A drone's satellite receiver and compass have to stand clear of the hull, away from the heavy supply leads. Design the post that holds them. Measure from its seat, z = 0.

The seat is a round recess in the top of the hull, 13.8 mm across, with a 2.5 mm floor. Two 2.5 mm holes lie 4.4 mm each side of its centre and take 9.5 mm long screws from below. These are 2.2 mm screws that cut their own thread. Between them is a slot 3.8 mm wide for the lead.

The receiver is a disc 27 mm across and 1.2 thick, with a 16 mm square antenna on it, 5.4 high in all. Its lead ends in a plug of about 8.8 by 3.1 mm, which must pass through the post.

A lid, 38.5 mm across, closes the top at z = 30. Its underside has a hollow 25.6 mm across and 2.3 deep. It has six screw holes on a 16 mm radius, for 2.2 mm screws of the same kind that reach 4.5 mm below it.

The load is a few grams, outdoors in dry weather. We build 20 a year.

The post and the receiver's dish are one piece, so there is no joint between them to work loose. It is PA12, which lets the radio signal through and does not disturb the compass. I print it upright to keep the dish and bores round.

The stem is 13.5 mm across and fits the recess with 0.3 mm of play. A slot of 9.6 by 3.8 mm runs right through and passes the plug. It leaves 1.6 mm of nylon between slot and screw pilots. The pilots are 1.8 mm across and 8.5 deep, enough for the 7 mm of screw that comes through the floor.

The dish is 6.5 mm thick and 38.5 across, like the lid. Its pocket is 27.6 mm wide over a 1.4 mm floor, which leaves a rim 5.4 mm thick for six more 1.8 mm pilots. The antenna stands 0.3 mm above the rim, so the lid has to be hollow. Its 2.3 mm leave 2 mm over the antenna.

The part in OpenSCAD (millimetres):

```openscad
// Mast. Mast and the puck's dish, from the foot.

$fn = 96;

SIDES = [-1, 1];  // right, left
FAR = 400;  // a cut that runs right through
LEAD = 0.3;
PILOT_D = 1.8;
eps = 0.01;

PUCK_D = 38.5;
PUCK_Z = 271;
PUCK_SPLIT = 277.5;
PUCK_SCREW_R = 16;
PUCK_SCREWS = 6;
PUCK_ROOM = 27.6;
PUCK_FLOOR = 1.4;
PUCK_FILLET = 1;
MAST_D = 13.5;
MAST_Z = 247.5;
MAST_SCREW_Y = 4.4;
MAST_SCREW_DEPTH = 8.5;
MAST_WAY = [9.6, 3.8];  // passes the puck's six-way plug

dish = PUCK_Z - MAST_Z;
top = PUCK_SPLIT - MAST_Z;

module body() {
    rotate_extrude()
        polygon(concat(
            [
                [0, 0],
                [MAST_D / 2 - LEAD, 0],
                [MAST_D / 2, LEAD],
                [MAST_D / 2, dish]
            ],
            [for (a = [-90 : 7.5 : 0])
                [PUCK_D / 2 - PUCK_FILLET + PUCK_FILLET * cos(a),
                 dish + PUCK_FILLET + PUCK_FILLET * sin(a)]],
            [
                [PUCK_D / 2, top],
                [0, top]
            ]
        ));
}

module mast() {
    difference() {
        body();

        translate([0, 0, dish + PUCK_FLOOR]) {
            cylinder(d = PUCK_ROOM, h = 10);
            for (i = [0 : PUCK_SCREWS - 1])
                rotate([0, 0, i * 360 / PUCK_SCREWS])
                    translate([PUCK_SCREW_R, 0, 0])
                        cylinder(d = PILOT_D, h = 10);
        }

        cube([MAST_WAY[0], MAST_WAY[1], FAR], center = true);

        for (side = SIDES)
            translate([0, side * MAST_SCREW_Y, -eps])
                cylinder(d = PILOT_D, h = MAST_SCREW_DEPTH + eps);
    }
}

mast();
```
